- Job: keeps the heat of an engine's turbocharger off the plastic belly of an unmanned helicopter.
- Datum: x aft from the mast, y right from the centre plane, z up from the ground.
- It lies on a flat 2.5 mm aluminium floor, top face at z = 670. The floor has a window from x = 115 to 285 and y = -140 to 100, and the shield must close it.
- Turbocharger: lagged, lowest point at z = 685 with a new drive belt, above the window. As the belt stretches, the engine is tilted down to tighten it, and this point sinks by up to 6.4 mm, to z = 678.6.
- Belly: ABS, inside face near z = 636. It softens at about 100 °C.
- An oil tank stands on the floor from y = 140 outward.
- Load: its own weight under engine vibration.
- Number: 20 a year.

Only 15 mm separates the floor from the turbocharger, and 8.6 mm once the belt has stretched, so the shield has to be thin and flat. At 0.5 mm it still clears the turbocharger by 8.1 mm. It blocks direct radiation, and the 34 mm of air beneath it does the rest.

I choose 0.5 mm titanium grade 2. It stands the heat, conducts it poorly and weighs 0.12 kg at 200 x 270 mm. Stainless steel of the same thickness would weigh 0.21 kg.

The sheet overlaps the window by 15 mm all round. That leaves a land for four 4.1 mm rivet holes, 10 mm in from the edges, and 25 mm of room to the oil tank. The corners are rounded to 10 mm so that they don't cut hands or hoses. It is a plain laser-cut blank without folds.

The part in CadQuery (millimetres):

```python
"""Heat shield. Between the turbocharger and the belly."""

import cadquery as cq

SHEET = 2.5
BEAM_BOTTOM = 665
SHIELD = 0.5
HEAT_SHIELD = ((100, 300), (-155, 115))
FLOOR_Z = BEAM_BOTTOM + SHEET


def block(x, y, z, radius=0):
    """A box between the pairs x, y and z, its upright edges rounded."""
    box = cq.Workplane(origin=(x[0], y[0], z[0])).box(
        x[1] - x[0], y[1] - y[0], z[1] - z[0], centered=False
    )
    return box.edges("|Z").fillet(radius) if radius else box


FLOOR_TOP = FLOOR_Z + SHEET
SHIELD_RIVETS = [
    (x, y)
    for x in (HEAT_SHIELD[0][0] + 10, HEAT_SHIELD[0][1] - 10)
    for y in (HEAT_SHIELD[1][0] + 10, HEAT_SHIELD[1][1] - 10)
]
RIVET_HOLE = 4.1

result = (
    block(*HEAT_SHIELD, (FLOOR_TOP, FLOOR_TOP + SHIELD), 10)
    .copyWorkplane(cq.Workplane("XY", origin=(0, 0, FLOOR_TOP + SHIELD)))
    .pushPoints(SHIELD_RIVETS)
    .hole(RIVET_HOLE)
)
```
